This rail holds the blades and plugs at the rear of a UPS's power drawer, which slides into a dock; 800 a year.

Positions are x/z in mm from the drawer's middle and underside; its sides are 435 apart, 130 high. The rail's rear face stands 12 ahead of the dock; another carrier begins at z 196.

Eight copper bars, 16 × 3, pass the rail at x ±26, ±76, ±128, ±178, undersides at z 137. Each rests on a 30 high insulator with an M6 stud, 30 ahead of the rear face. A ninth blade, 20 × 3, is lowered in at 102/180.5; its two 30 high M6 insulators point forward at 69, 135/166.

Six small plugs snap into a 3 mm panel, in openings of 26.1 × 11.1, at −192, −154, −116, −51, 30, 180/178.

Bars at 400 V need 5.5 of air. Unplugging takes an estimated 250 N.

Two kinds of seat are needed: a level one under the eight bars and an upright one for the plugs. One angle gives both. Its floor is 50 mm deep and its rear wall 88 mm high, which ends 4 mm below the carrier above.

The plugs' latches ask for a 3 mm panel, so the whole rail is 3 mm galvanised steel, laser-cut, folded and tapped. That also gives the M6 studs three turns of thread. The floor's top lies at z 107, so 30 mm insulators bring the bars to 137.

Each bar passes a window of 34 × 22 mm, with 9 mm of air at its sides and 9.5 mm above and below. The ninth blade comes from above, so its 40 mm wide notch is open at the top.

End flanges 24 mm high lie against the drawer's sides and are spot-welded there. Together these welds take the 250 N of unplugging.

CAD program (CadQuery, mm):

```python
"""Plug rail. Spot-welded between the carrier's sides; it holds the module's nine blades and six plugs.

Origin: on the floor under the middle of the cabinet's front. The drawer's underside lies at z = POWER_Z, the rail's rear face at y = POWER_END.
"""

import cadquery as cq

SHEET_T = 2
BASE_T = 3
LIP = 24
POWER_Z = 1084
BUS = (20, 3)
CAP_POST = 6  # height of the capacitors' terminals
CARRIER_HALF = 219.5
POWER_END = 580
PLUG_RAIL_Y = 530
PLUG_RAIL_TOP = 1276
BLADE_WINDOW = (34, 22)
MIDPOINT_X = 102
MIDPOINT_POSTS = 66
MIDPOINT_Z = 1250
DOCK_PLUG = (21, 11, 16)
DOCK_LATCH = (1.3, 1.2, 0.6)
DOCK_PLUG_X, LINK_PLUG_X, DOCK_PLUG_Z = (-116, -51, 30, 180, -192), -154, 1262  # four drivers and the fans
SINK_Y = 272
SINK_PITCH = 102
SINK_X = [(k - 1.5) * SINK_PITCH for k in range(4)]
LEG_X = 25
LEGS = [x + s * LEG_X for x in SINK_X for s in (-1, 1)]
CAN_H = 143
CAN_SHEET = 1
LINK_Z = POWER_Z + SHEET_T + CAN_SHEET + CAN_H + CAP_POST  # top of the capacitors' terminals
LEG_DROP = 15
LEG_Z = LINK_Z - LEG_DROP
PHASE_POST_Y = 278
PHASE_BAR = (16, 3)
SMALL_POST_H = 30


def around(middle, length):
    return (middle - length / 2, middle + length / 2)


def upright(y):
    """The plane of x and z at y; its normal points to the front."""
    return cq.Workplane("XZ", origin=(0, y, 0))


def folded(workplane, start, end, bottom, high, t):
    """The outline of a sheet from start to end, with a square flange up at its end."""
    return (
        workplane.moveTo(start, bottom)
        .lineTo(end - 2 * t, bottom)
        .tangentArcPoint((2 * t, 2 * t))
        .lineTo(end, bottom + high)
        .lineTo(end - t, bottom + high)
        .lineTo(end - t, bottom + 2 * t)
        .tangentArcPoint((-t, -t))
        .lineTo(start, bottom + t)
        .close()
    )


PLUG_RAIL_Z, BLADE_Z = LEG_Z - SMALL_POST_H - BASE_T, LEG_Z + PHASE_BAR[1] / 2
PHASE_POSTS = [(x, SINK_Y + PHASE_POST_Y) for x in LEGS]
MIDPOINT_FEET = [(x, MIDPOINT_Z) for x in around(MIDPOINT_X, MIDPOINT_POSTS)]
MIDPOINT_RISE = BUS[0] / 2 + 2 * BUS[1]
BLADES = [*((x, BLADE_Z) for x in LEGS), (MIDPOINT_X, MIDPOINT_Z + MIDPOINT_RISE - BUS[1] / 2)]
DOCK_PLUGS, LINK_PLUGS = ([(x, DOCK_PLUG_Z) for x in xs] for xs in (DOCK_PLUG_X, [LINK_PLUG_X]))
LATCH_REACH = DOCK_LATCH[0] + DOCK_LATCH[1]

# the flanges end where the bends of their neighbours begin
half = CARRIER_HALF - SHEET_T
bend = 2 * BASE_T
back = folded(
    cq.Workplane("YZ"), PLUG_RAIL_Y, POWER_END, PLUG_RAIL_Z, PLUG_RAIL_TOP - PLUG_RAIL_Z, BASE_T
).extrude(half - bend, both=True)
side = folded(upright(PLUG_RAIL_Y), 0, half, PLUG_RAIL_Z, LIP, BASE_T).extrude(
    -(POWER_END - bend - PLUG_RAIL_Y)
)
rail = back.union(side).union(side.mirror("YZ"))

# tapped M6
rail = rail.cut(
    cq.Workplane("XY", origin=(0, 0, PLUG_RAIL_Z)).pushPoints(PHASE_POSTS).circle(6 / 2).extrude(BASE_T)
)
rail = rail.cut(upright(POWER_END).pushPoints(MIDPOINT_FEET).circle(6 / 2).extrude(BASE_T))

# windows of the blades; the midpoint's is open at the top
rail = rail.cut(upright(POWER_END).pushPoints(BLADES[:-1]).rect(*BLADE_WINDOW).extrude(BASE_T))
notch_z = BLADES[-1][1] - BLADE_WINDOW[1] / 2
rail = rail.cut(
    upright(POWER_END)
    .center(MIDPOINT_X, (notch_z + PLUG_RAIL_TOP) / 2)
    .rect(2 * BUS[0], PLUG_RAIL_TOP - notch_z)
    .extrude(BASE_T)
)

# windows of the plugs
rail = rail.cut(
    upright(POWER_END)
    .pushPoints(DOCK_PLUGS + LINK_PLUGS)
    .rect(DOCK_PLUG[0] + 2 * LATCH_REACH + 0.1, DOCK_PLUG[1] + 2 * 0.05)
    .extrude(BASE_T)
)

result = rail
```
